This panel closes the front right of a server power supply's steel tray and holds what plugs in there; measure x from the tray's left face, y from its front, z from its underside. It carries the right half of a 40 mm fan (centre x 24.4, z 21.1, holes on a 32 mm square) at y 0, a lamp in a 5.1 mm hole at 48.2/30.7, a grip's 3 mm screw at 49.3/18.4 pulling 160 N, and, 6.5 mm further back, a C14 inlet with a 19.3 x 27.2 mm body centred at 66.4/19.2, which slides in from above on a 1 mm edge. A spring strip 16.6 mm high passes at x 83.9 to 84.7, z 19.2, and must be stopped after swinging 4.7 mm left; 2 mm rivets join the panel to the right wall (inside x 85.4; y 11.6, z 6.6 and 31.4) and the floor (top z 1; x/y 49.3/5.6, 70/12), an M3 lid screw enters from above at 49.3/5.6 (lid underside z 37.5; its front lip hangs at y 6.5 to 7.5, x 55.6 to 85.1, down to z 33.2, with its lower left corner cut off from x 57.4 at the foot to z 36.7 at the side), and we need 200,000 a year.

The fan and the inlet need faces 6.5 mm apart, so I step one sheet between them at x = 54 instead of joining two. It is 1 mm galvanised steel, which suits the inlet's groove and comes off a progressive die. The step also stiffens the sheet beside the grip's screw.

The inlet's notch is 19.6 mm wide and open at the top, so the inlet drops in without screws and the lid can shut it in. The strip's window is 17.6 mm high, 0.5 mm clear above and below, and its left edge at x = 79.2 is the stop for the strip's inner face.

Tabs bent back above and below that window lie on the right wall, and two more lie on the floor. Their rivet holes are 2.4 mm against 2.1 in the tray, which takes up the bends' tolerance. A top tab behind the fan face has a collar with four M3 threads for the lid. Reliefs beside the tabs keep the bends from tearing. The top tab and the floor tab below it end at x = 52.5, 0.5 mm clear of the step's wall. At x = 52.9 they would be only 0.1 mm from it, and the bends' tolerance could make them foul it.

The model, in CadQuery:

```python
"""Front panel."""

import cadquery as cq

W = 86.4
H = 38.5
T, R = 1.0, 0.8  # sheet and inside radius
BEND = T + R
RELIEF = BEND + T  # from a flange's outer face to the end of its relief
STEP_X, STEP_Y = 54, 6.5  # the inlet face stands back from the fan face
MID = 19.2  # height of the handle, inlet and latch
SEAM, PLAY = 33.2, 0.3  # foot of the cover's front lip; gap between pressings
TAB_X, TAB_Y, TAB_END, TAB_L = 49.3, 5.6, STEP_X - T - 0.5, 10  # the panel's top and bottom tabs, 0.5 clear of the step's wall
WALL_RIVETS, WALL_RIVET_Y = (6.6, 31.4), 11.6
FLOOR_RIVETS = [(TAB_X, TAB_Y), (70, 12)]
M3, COLLAR = 3, 1.1  # tapped collar of four threads under the cover screw
RIVET_SEAT = (3.3, 2.1)
FAN_X = 24.4
FAN_Z = 21.1
FAN = 40
FAN_PITCH = 32
FAN_OPENING = 38
FAN_HOLE = 4.4
EAR_IN = 10
FAN_SCREWS = [(FAN_X + i * FAN_PITCH / 2, FAN_Z + k * FAN_PITCH / 2) for i in (-1, 1) for k in (-1, 1)]
FAN_TOP = FAN_Z + FAN / 2
INLET_X = 66.4
INLET_BODY = (19.3, 27.2)
LAMP_X, LAMP_Z, LAMP_HOLE = 48.2, 30.7, 5.1
BOSS_X, BOSS_Z = 49.3, 18.4  # the grip's screw
LEAF_H = 16.6
WINDOW_X, WINDOW_H = 79.2, LEAF_H + 1


def block(x0, x1, y0, y1, z0, z1):
    return cq.Workplane("XY").box(x1 - x0, y1 - y0, z1 - z0, centered=False).translate((x0, y0, z0))


def bend(sheet, corners):
    """Round the edges whose midpoints are given, each with its radius."""
    for point, radius in corners:
        sheet = sheet.edges(cq.selectors.NearestToPointSelector(point)).fillet(radius)
    return sheet


def flange(x0, x1, y0, y1, root, z):
    """Sheet from its root on the face at y0, bent back to y1 along the middle height z."""
    way = 1 if z > root else -1
    outside, inside = z + way * T / 2, z - way * T / 2
    sheet = (
        cq.Workplane("YZ", origin=(x0, 0, 0))
        .polyline([(y0, root), (y0, outside), (y1, outside), (y1, inside), (y0 + T, inside), (y0 + T, root)])
        .close()
        .extrude(x1 - x0)
    )
    x = (x0 + x1) / 2
    return bend(sheet, [((x, y0, outside), BEND), ((x, y0 + T, inside), R)])


m, low, top, inner = T / 2, T + 0.2, H - T, W - T
ear, fan_side, foot = FAN_X + EAR_IN, FAN_X + FAN / 2 + 0.2, T + RELIEF
neck = (fan_side + 1.1, STEP_X - BEND - 1.1)
left, right, sill = INLET_X - INLET_BODY[0] / 2 - 0.15, INLET_X + INLET_BODY[0] / 2 + 0.15, MID - INLET_BODY[1] / 2 - 0.1
outline = [(ear, low), (fan_side, low), (fan_side, foot), (STEP_X - BEND, foot), (STEP_X - BEND, low), (STEP_X + BEND, low), (STEP_X + BEND, foot),
           (inner, foot), (inner, MID - WINDOW_H / 2), (WINDOW_X, MID - WINDOW_H / 2), (WINDOW_X, MID + WINDOW_H / 2), (inner, MID + WINDOW_H / 2),
           (inner, SEAM - PLAY), (right, SEAM - PLAY), (right, sill), (left, sill), (left, SEAM + 1), (STEP_X + T, top - 0.2),
           (STEP_X - BEND, top - 0.2), (STEP_X - BEND, top - RELIEF), (fan_side, top - RELIEF), (fan_side, FAN_TOP), (ear, FAN_TOP)]

# stepped sheet, trimmed to the outline
panel = (
    cq.Workplane("XY")
    .polyline([(ear, 0), (STEP_X, 0), (STEP_X, STEP_Y), (inner, STEP_Y), (inner, STEP_Y + RELIEF),
               (inner - T, STEP_Y + RELIEF), (inner - T, STEP_Y + T), (STEP_X - T, STEP_Y + T), (STEP_X - T, T), (ear, T)])
    .close()
    .extrude(FAN_TOP)
)
panel = bend(panel, [
    ((STEP_X, 0, FAN_TOP / 2), BEND),
    ((STEP_X - T, T, FAN_TOP / 2), R),
    ((STEP_X - T, STEP_Y + T, FAN_TOP / 2), BEND),
    ((STEP_X, STEP_Y, FAN_TOP / 2), R),
    ((inner, STEP_Y, FAN_TOP / 2), BEND),
    ((inner - T, STEP_Y + T, FAN_TOP / 2), R),
])
panel = panel.intersect(cq.Workplane("XZ").polyline(outline).close().extrude(-(STEP_Y + RELIEF)))

# tabs to the right wall, above and below the latch
for z0, z1 in ((T + 1.5, MID - WINDOW_H / 2), (MID + WINDOW_H / 2, top - 2)):
    panel = panel.union(block(inner - T, inner, STEP_Y + RELIEF, WALL_RIVET_Y + 4, z0, z1))

# tabs to the cover and the floor
for root, z in ((top - RELIEF, top - m), (foot, T + m)):
    panel = panel.union(flange(*neck, 0, TAB_L, root, z))
    panel = panel.union(block(neck[0], TAB_END, RELIEF + 0.4, TAB_L, z - m, z + m))
panel = panel.union(flange(STEP_X + BEND + 1.1, inner - BEND - 1.4, STEP_Y, FLOOR_RIVETS[1][1] + 4, foot, T + m))

# fan opening and screws, lamp and boss screw
for points, d in (([(FAN_X, FAN_Z)], FAN_OPENING), (FAN_SCREWS, FAN_HOLE), ([(LAMP_X, LAMP_Z)], LAMP_HOLE), ([(BOSS_X, BOSS_Z)], 3.2)):
    panel = panel.cut(cq.Workplane("XZ").pushPoints(points).circle(d / 2).extrude(-T))

# rivet holes in the wall and floor tabs
rivet_hole = RIVET_SEAT[1] + PLAY
panel = panel.cut(
    cq.Workplane("YZ", origin=(inner, 0, 0)).pushPoints([(WALL_RIVET_Y, z) for z in WALL_RIVETS]).circle(rivet_hole / 2).extrude(-T)
)
panel = panel.cut(cq.Workplane("XY", origin=(0, 0, T)).pushPoints(FLOOR_RIVETS).circle(rivet_hole / 2).extrude(T))

# tapped collar under the cover screw
collar = cq.Workplane("XY", origin=(TAB_X, TAB_Y, top))
panel = panel.union(collar.circle((M3 + T) / 2).extrude(-(T + COLLAR)))
panel = panel.cut(collar.circle(M3 / 2).extrude(-(T + COLLAR)))

result = panel
```
